A circuit board in a robot's base needs a cover against sealant, oil and wash water. We build 300 robots a year, with one cover each.

The board is 160 × 100 mm and hangs on the inside of an upright steel lid, long side level. Its component face is 9.6 mm from the lid. Cables plug in square to the board, need about 35 mm above it to turn, and leave downward through four M16 cable glands.

From the board's centre the lid is free for 105 mm to each side, 73 mm up and 85 mm down. Harnesses pass behind the lid, the nearest with its side 55 mm from it. A flat gasket, 1.6 mm thick when pressed, lies between cover and lid, and the lid can be tapped M4 wherever you need it. There is no load but the gasket's pressure.

A deep box with a flange does this in one piece. I mould it in polycarbonate, which is tough and insulates. All faces draw one way at 1.5°, so the mould needs only a cavity and a core. The four gland holes would need slides, so they are drilled in a jig afterwards.

The room inside is 166 × 106 mm at the mouth, 3 mm clear of the board all round, and 45 mm deep. That leaves 1.6 + 45 - 9.6 = 37 mm above the board for the cables. Walls are 3 mm and the flange 3.5. The cover so reaches 1.6 + 45 + 3 = 49.6 mm from the lid, 5 mm short of the nearest harness.

The flange measures 196 × 136 mm and stays within the free area. Eight M4 screws spread the pressure along the gasket, two on each side. The gland holes are 16.5 mm, 44 mm apart, in the lower wall. A soak test in the sealant's plasticiser is still due, since it may crack polycarbonate.

The model, in CadQuery:

```python
"""Board hood. The origin lies on the flange's gasket face, in line with the board's centre; Z points away from the lid, and Y up."""

import math
import cadquery as cq

draft = 1.5
clearance = {3: 3.4, 4: 4.5, 5: 5.5, 6: 6.6, 8: 9, 10: 11, 16: 16.5}


def polar(r, angle):
    return r * math.cos(math.radians(angle)), r * math.sin(math.radians(angle))


def corners(length, width):
    return [(x * length / 2, y * width / 2) for x in (-1, 1) for y in (-1, 1)]


def rounded(length, width, corner):
    return cq.Sketch().rect(length, width).vertices().fillet(corner)


board_size = (160, 100)
hood_room, hood_depth, hood_wall, hood_rim, hood_flange = (board_size[0] + 6, board_size[1] + 6), 45, 3, 15, 3.5
hood_screws = corners(hood_room[0] + hood_rim + hood_wall, 70) + corners(88, hood_room[1] + hood_rim + hood_wall)
hood_edge = rounded(hood_room[0] + 2 * hood_rim, hood_room[1] + 2 * hood_rim, 12)
small_gland = 16
gland_height = 30
hood_gland_xs = (-66, -22, 22, 66)
hood_side = cq.Plane((0, -hood_room[1] / 2 - hood_wall, 0), (1, 0, 0), (0, *polar(1, 180 - draft)))


def hood_form(wall):
    """The outside of the hood, or with no wall the room in it."""
    return (
        cq.Workplane("XY")
        .placeSketch(rounded(hood_room[0] + 2 * wall, hood_room[1] + 2 * wall, 4 + wall))
        .extrude(hood_depth + wall, taper=draft)
        .faces(">Z").edges().fillet(1.5 + wall)
    )


flange = cq.Workplane("XY").placeSketch(hood_edge).extrude(hood_flange, taper=draft)
hood_holes = cq.Workplane("XY").pushPoints(hood_screws).circle(clearance[4] / 2).extrude(hood_flange)
hood_outlets = (
    cq.Workplane(hood_side)
    .pushPoints([(x, gland_height) for x in hood_gland_xs])
    .circle(clearance[small_gland] / 2)
    .extrude(2 * hood_wall, both=True)
)

hood = hood_form(hood_wall).union(flange).cut(hood_form(0)).cut(hood_holes).cut(hood_outlets)

result = hood
```
